- Joins a gripper to a robot forearm, and is the wall that two air bags push against to close the fingers.
- Datum: a point on the flat front face, x forward, z up.
- Forearm: a 30 mm tube whose end centre is 7 mm behind the datum along its own axis. The gripper points 15° below it. An M5 x 16 screw enters the tube from the +y side, 7 mm from its end, with its head 20 mm from the tube's axis.
- Palm: held on the front by two 2.9 x 13 mm tapping screws at y = ±5.5, driven from behind.
- Finger axes: upright, at x = 4, y = ±15.5.
- Each bag is held by a snap button at y = ±35.5, z = 0: 4 mm hole, 4 mm deep, with a 10 mm head let in 0.8 mm.
- Each bag pushes back with up to 75 N, centred near y = ±41.
- Five a year; keep it light.

A tilted socket, a thin plate and ribs in one piece, five times a year, is a job for printing. Clear resin gives a smooth face for the film; only the two button seats are reamed.

The plate is 2 mm thick and 106 mm wide, so it backs each bag well past its centre of push. That push bends it about the socket's edge: 75 N × 24 mm = 1,800 N·mm. The plate is 68 mm high there, and bare it would see 1,800 / (68 × 2² / 6) = 40 MPa, too near the resin's strength for a load that repeats. Two ribs on the back, 9 mm deep and tapering outward, bring it down to about 13 MPa at the worst section.

The socket is 30.4 mm across and 12 mm deep, which leaves 0.2 mm for glue, with a side boss for the M5 screw. The palm's screws go in through the open socket and seat 3 mm behind the face. Round bosses thicken the plate to 4 mm at the buttons.

The model, in CadQuery:

```python
"""Wrist plate. The cuff on the forearm, and the plate against which the two wrist bags push."""

import math
import cadquery as cq

WRIST_DROOP = 15  # the gripper points this far below the forearm
LINK_D = 30
SOCKET_D = LINK_D + 0.4  # the forearm is glued into the cuff, in a bond line of 0.2
WRIST_FLOOR = 7  # from the end of the forearm to the face of the wrist plate
CROSS_AT = 7  # the M5 cross hole, from the end of a link
CROSS_D = 5
CROSS_CLEAR = 5.5
COLLAR_W = 40
LEAD_IN = 0.5
BUTTON_HEAD_D, BUTTON_HEAD_T, BUTTON_D, BUTTON_L = 10, 0.8, 4, 5.7
SEAT_D, SEAT_T = 8, 4  # of every boss that takes a button, but the wrist plate's are 4 wider
WRIST_PLATE_T = 2
WRIST_PLATE_ROWS = ((-20, 24), (-14, 53), (30, 53), (37, 24), (48, 24))  # height, half width
WRIST_RIB_Z, WRIST_RIB_T, WRIST_RIB_H = (-10, 15), 2.5, 9  # on the back of the plate
CUFF_WALL = 1.9
CUFF_DEPTH = 12
PALM_SCREW_Y = 5.5
PALM_SCREW_SEAT = 3
KNUCKLE_Y = 15.5
WRIST_BUTTON_R = 20


def cos(angle):
    return math.cos(math.radians(angle))


def sin(angle):
    return math.sin(math.radians(angle))


def on_forearm(x, y=0):
    """A point in the gripper's frame, x along the forearm's axis and y to the side."""
    return (x * cos(WRIST_DROOP), y, x * sin(WRIST_DROOP))


cuff_mouth = on_forearm(-WRIST_FLOOR - CUFF_DEPTH)
cross = cq.Plane(
    origin=on_forearm(-WRIST_FLOOR - CROSS_AT, COLLAR_W / 2), xDir=on_forearm(1), normal=(0, 1, 0)
)
buttons = [(hand * (KNUCKLE_Y + WRIST_BUTTON_R), 0) for hand in (-1, 1)]

wrist = (
    cq.Workplane(cq.Plane(origin=cuff_mouth, xDir=(0, 1, 0), normal=on_forearm(1)))
    .circle(LINK_D / 2 + CUFF_WALL)
    .extrude(2 * CUFF_DEPTH + WRIST_FLOOR)
)
# boss for the cross screw
wrist = wrist.union(cq.Workplane(cross).circle(CROSS_D).extrude(LINK_D - COLLAR_W))
wrist = wrist.cut(cq.Workplane("YZ").rect(4 * LINK_D, 4 * LINK_D).extrude(2 * LINK_D))

outline = [(y, z) for z, y in WRIST_PLATE_ROWS] + [(-y, z) for z, y in WRIST_PLATE_ROWS[::-1]]
plate = cq.Workplane("YZ").polyline(outline).close().extrude(-WRIST_PLATE_T).edges("|X").fillet(2)
wrist = wrist.union(plate)

rib = [(-WRIST_PLATE_T, WRIST_PLATE_ROWS[1][1] - 2), (-WRIST_PLATE_T - WRIST_RIB_H, KNUCKLE_Y)]
for z in WRIST_RIB_Z:
    wrist = wrist.union(
        cq.Workplane("XY", origin=(0, 0, z))
        .polyline(rib + [(x, -y) for x, y in rib[::-1]])
        .close()
        .extrude(WRIST_RIB_T / 2, both=True)
    )

wrist = wrist.union(cq.Workplane("YZ").pushPoints(buttons).circle(SEAT_D / 2 + 2).extrude(-SEAT_T))

wrist = (
    wrist.copyWorkplane(cq.Workplane(cq.Plane(origin=cuff_mouth, xDir=(0, 1, 0), normal=on_forearm(-1))))
    .cskHole(SOCKET_D, SOCKET_D + 2 * LEAD_IN, 90, CUFF_DEPTH)
    .copyWorkplane(cq.Workplane(cross))
    .hole(CROSS_CLEAR, COLLAR_W / 2)
    .copyWorkplane(
        cq.Workplane(cq.Plane(origin=(-2 * WRIST_FLOOR, 0, 0), xDir=(0, 1, 0), normal=(-1, 0, 0)))
    )
    .pushPoints([(-PALM_SCREW_Y, 0), (PALM_SCREW_Y, 0)])
    .cboreHole(3.2, 6.4, 2 * WRIST_FLOOR - PALM_SCREW_SEAT, 3 * WRIST_FLOOR)
    .copyWorkplane(cq.Workplane("YZ"))
    .pushPoints(buttons)
    .cboreHole(BUTTON_D, BUTTON_HEAD_D + 0.4, BUTTON_HEAD_T, BUTTON_L)
)

result = wrist
```
